Carries the spindle unit of a tailstock and closes the front of its welded frame. Datum: the spindle axis; y to the back, z up.

- Spindle housing: body 124.95 mm, flange 196 mm across and 15 mm thick, six M8 × 30 screws on a 176 mm circle, the first on the y axis. The unit goes in from the front.
- Thrust from the work: 1,870 N along the axis.
- The plate stands on the base at z = −341 and carries the roof at z = 175.
- Front wall: outer face y = −216, up to z = 110, then 45° inward to y = −151. Rear wall: outer face y = 150, down to z = −251, then 45° inward to y = 60. Both bends have a 20 mm outside radius.
- The spindle must lie parallel to the frame's base after welding.
- 40 wanted yearly.

Welding will move this plate, so the spindle's seat can't be finished beforehand. I laser-cut the outline from 20 mm S235. On the welded frame, the 125 mm bore and a 200 mm spot face are then machined in one set-up, square to the base.

The spot face is 1 mm deep and gives the 196 mm flange 2 mm of room all round. It leaves 19 mm of plate, and the screws reach 30 − 15 = 15 mm into it, nearly two diameters of M8. The thrust presses the flange onto this face, so the six screws don't carry it. A 1 mm chamfer leads the housing into its bore.

The outline follows the walls, including the 20 mm corners, so the plate serves as the template they are welded to. Three 9 mm holes near the foot, at z = −311, clamp the frame for milling.

The part in FreeCAD (millimetres):

```python
"""Tail face plate, drawn flat about the spindle axis: x is the brief's y, y is its z, and the spot-faced side, toward the work, lies at z = 0."""

import math
import FreeCAD as App
import Part
from FreeCAD import Vector

CLEAR = {3: 3.4, 4: 4.5, 5: 5.5, 6: 6.6, 8: 9, 10: 11}  # ISO 273, medium
SKIM = 1  # taken off a seat after welding
AXIS_Z = 950
BED_TOP = 525
PAD_T = 15
GROUT_T = 5
RAIL_Z = BED_TOP + GROUT_T + PAD_T
BLOCK_H = 45
BASE_Z, BASE_T = RAIL_Z + BLOCK_H - SKIM - AXIS_Z, 20
FLOOR_Z = BASE_Z + BASE_T
FACE_CLAMPS = [(y, FLOOR_Z + 30) for y in (-180, -80, 30)]
FACE_T = 20
SPOT_FACE_D = 200
FRONT_Y, REAR_Y, WALL_T, WALL_R = -216, 150, 8, 12
ROOF_Z, SHOULDER, HAUNCH = 175, 65, 90
FRONT_LINE = [(FRONT_Y + SHOULDER, ROOF_Z), (FRONT_Y, ROOF_Z - SHOULDER), (FRONT_Y, FLOOR_Z)]
REAR_LINE = [(REAR_Y - HAUNCH, FLOOR_Z), (REAR_Y, FLOOR_Z + HAUNCH), (REAR_Y, ROOF_Z)]
CARTRIDGE_D = 125
CARTRIDGE_PCD = 176


def polar(length, angle):
    return length * math.cos(math.radians(angle)), length * math.sin(math.radians(angle))


def bolt_circle(pcd, count=4, start=45):
    return [polar(pcd / 2, start + k * 360 / count) for k in range(count)]


def blunt(points, corners, r, height):
    """Part: an anticlockwise polygon, extruded, with the given corners rounded to follow a bent sheet."""
    outline = Part.makePolygon([Vector(x, y, 0) for x, y in points + points[:1]])
    block = Part.Face(outline).extrude(Vector(0, 0, height))
    edges = [e for e in block.Edges
             if any((e.CenterOfMass - Vector(x, y, height / 2)).Length < 0.01 for x, y in corners)]
    return block.makeFillet(r, edges)


def bore(part, d, z0, z1, points=((0, 0),)):
    """Part: cuts round holes from z0 to z1."""
    return part.cut([Part.makeCylinder(d / 2, z1 - z0, Vector(x, y, z0)) for x, y in points])


def lead_in(part, *rims, size):
    """Part: chamfers the circles about the z axis, each given as (diameter, z)."""
    circles = [e for e in part.Edges if isinstance(e.Curve, Part.Circle)
               and any(abs(2 * e.Curve.Radius - d) < 0.01 and (e.Curve.Center - Vector(0, 0, z)).Length < 0.01
                       for d, z in rims)]
    return part.makeChamfer(size, circles)


def frame_section(height):
    """Part: the outside of a head frame, about the spindle's axis."""
    return blunt(FRONT_LINE + REAR_LINE, (FRONT_LINE[1], REAR_LINE[1]), WALL_R + WALL_T, height)


plate = frame_section(FACE_T)
plate = bore(plate, CARTRIDGE_D, 0, FACE_T)
plate = bore(plate, 8, 0, FACE_T, bolt_circle(CARTRIDGE_PCD, 6, 0))
plate = bore(plate, CLEAR[8], 0, FACE_T, FACE_CLAMPS)
plate = bore(plate, SPOT_FACE_D, 0, SKIM)
plate = lead_in(plate, (CARTRIDGE_D, SKIM), size=1)

result = plate
Part.show(result)
```
